Four latch inserts sit inside an adapter housing, and this part closes the housing's top and stops them from being pulled out. Datum: housing centre, x along the plugs, z up, mm; everything is symmetrical in x and y.

Each insert has a heel whose outward face is at x 1.2. Beside it is a neck with its side at y 5.875, with a 0.1 fillet in the corner between them, and the free gap ends at x 2.25. The heel reaches y 6.275 and z ±3.0. The openings over the heels span x ±2.1 and y 4.73 to 6.38.

The housing is PBT-GF30, its top at z 4.8, its side at y 7.15 beside the clip, its guide's roof at z 2.53. Its recess will be cut to your outline, but from z 4.55 down 0.2 inside it all round, for a weld to melt. Stay above z −3.6.

Each insert pulls outward with up to 26 N, and 5.9 N for good. The top must end flush. V-0, −40 to +85 °C, 500,000 a year, never reopened.

The inserts pull along x, so I let solid keys carry the force in shear and leave the joint round the rim unloaded. Four wedges hang from a 0.8 mm plate, from x 1.2 to 2.1 and y 6.0 to 6.75. They reach 7.3 mm down, past the whole heel. Shear is 26 / (0.87 x 6), about 5 MPa.

The face toward the heel is square, to bear evenly. It starts at y 6.0 because the heel's fillet runs out to y 5.975. From y 5.9, close beside the neck, its sharp edge would run into that fillet, by about 0.025 mm at the heel's top. The other faces have 0.5 degree of draft, which releases them from the mould and guides them into the housing. The tips have 0.2 chamfers.

The plate is 14.5 by 12.1, with lugs 13.5 across that carry the keys. It is moulded in the housing's own V-0 PBT-GF30, so its rim can be welded ultrasonically. A 0.1 chamfer round the top edge marks the seam. Two mould plates are enough, since nothing is undercut.

The part in FreeCAD (millimetres):

```python
"""Cover."""

import math

import FreeCAD as App
import Part
from FreeCAD import Vector

DRAFT = 0.5
HEIGHT = 9.6
TOP = HEIGHT / 2
HEEL_FACE = 1.2
COVER_L, COVER_W, COVER_T, SEAM = 14.5, 12.1, 0.8, 0.1
LUG_L, LUG_SPAN = 6.8, 13.5  # wide enough to carry the keys
UNDERSIDE = TOP - COVER_T
KEY_END, KEY_T, KEY_L, KEY_LEAD = 2.1, 0.75, 7.3, 0.2  # thin enough to clear the heels' fillets


def keys():
    """Four wedges under the cover, square toward the heels and drafted on their other faces."""
    lean = KEY_L * math.tan(math.radians(DRAFT))
    outer = LUG_SPAN / 2
    inner = outer - KEY_T
    # the wedge narrows along +y, then is turned to point down
    key = Part.makeWedge(
        HEEL_FACE, 0, inner, inner + lean, HEEL_FACE,
        KEY_END, KEY_L, outer, outer - lean, KEY_END - lean,
    )
    key = key.rotated(Vector(0, 0, 0), Vector(1, 0, 0), -90).translated(Vector(0, 0, UNDERSIDE))
    tip = min(key.Faces, key=lambda f: f.CenterOfMass.z)
    key = key.makeChamfer(KEY_LEAD, tip.Edges)
    pair = [key, key.mirror(Vector(0, 0, 0), Vector(1, 0, 0))]
    return pair + [k.mirror(Vector(0, 0, 0), Vector(0, 1, 0)) for k in pair]


plate = Part.makeBox(COVER_L, COVER_W, COVER_T, Vector(-COVER_L / 2, -COVER_W / 2, UNDERSIDE))
lugs = Part.makeBox(LUG_L, LUG_SPAN, COVER_T, Vector(-LUG_L / 2, -LUG_SPAN / 2, UNDERSIDE))
cover = plate.fuse(lugs).removeSplitter()
top_face = max(cover.Faces, key=lambda f: f.CenterOfMass.z)
cover = cover.makeChamfer(SEAM, top_face.Edges)
# four wedge keys pass outside the inserts' necks, and stand between a heel and the housing over the heel's whole height
cover = cover.multiFuse(keys())

result = cover
Part.show(result)
```
